We need a stiffener for the foot of a cross trainer's mast. A round steel tube, 60 x 2.3 mm, stands on the 70 mm wide top of a box tube with 2 mm walls and is welded to it. It leans 25 degrees forward.

Take the point where the round tube's axis meets the box tube's top as datum. The box tube's side walls have their inner faces 33 mm to each side. The round tube's flanks are 30 mm to each side.

The foot sees up to 630 N·m fore and aft, tipping the mast forward, and 155 N·m sideways, both varying with every stride. The thin top wall shouldn't carry this alone.

A plastic cover's screw boss sits on each flank, so stay below 95 mm over the datum. It is used indoors, under that cover. One goes on each side: 40,000 a year.

The load has to pass from the round tube's flanks to the box tube's side walls. A flat 3 mm plate does this almost directly: standing 30 to 33 mm from the middle, it touches the flank and lands right beside the side wall's inner face.

It is blanked from S235 strip, which welds well to both tubes. Being flat, one blank serves both sides.

The foot is 118 mm long, from 36 mm ahead of the datum to 82 mm behind it. Most of it lies behind because the mast tips forward and lifts there. The plate rises 89 mm, which clears the cover's boss, and narrows to 14 mm at the top.

Its upper front edge runs parallel to the tube's axis, 3 mm ahead of it. The round flank has fallen away by only about 0.1 mm there, so a fillet weld meets a tight joint. The corners are rounded by 2 mm.

The part in CadQuery (millimetres):

```python
"""Gusset, drawn lying flat. Seen from the side, the origin is the datum: x runs rearward and y up. z runs through the plate's thickness from one face."""

from math import cos, radians, sin
import cadquery as cq


def polar(length, angle):
    return cq.Vector(length * cos(radians(angle)), length * sin(radians(angle)))


STRIP = 3
MAST_LEAN = 25
GUSSET_ENDS, GUSSET_H, GUSSET_LAP = (-36, 82), 98, 3
GUSSET_KNEE, GUSSET_TOP = (cq.Vector(-GUSSET_LAP, 0) + polar(h, 90 + MAST_LEAN) for h in (22, GUSSET_H))
GUSSET = [
    (GUSSET_ENDS[0], 0),
    (GUSSET_ENDS[1], 0),
    (GUSSET_ENDS[1], 5),
    (GUSSET_TOP.x + 14, GUSSET_TOP.y),
    (GUSSET_TOP.x, GUSSET_TOP.y),
    (GUSSET_KNEE.x, GUSSET_KNEE.y),
    (GUSSET_ENDS[0], 5),
]

result = (
    cq.Workplane("XY")
    .polyline(GUSSET)
    .close()
    .extrude(STRIP)
    .edges("|Z")
    .fillet(2)
)
```
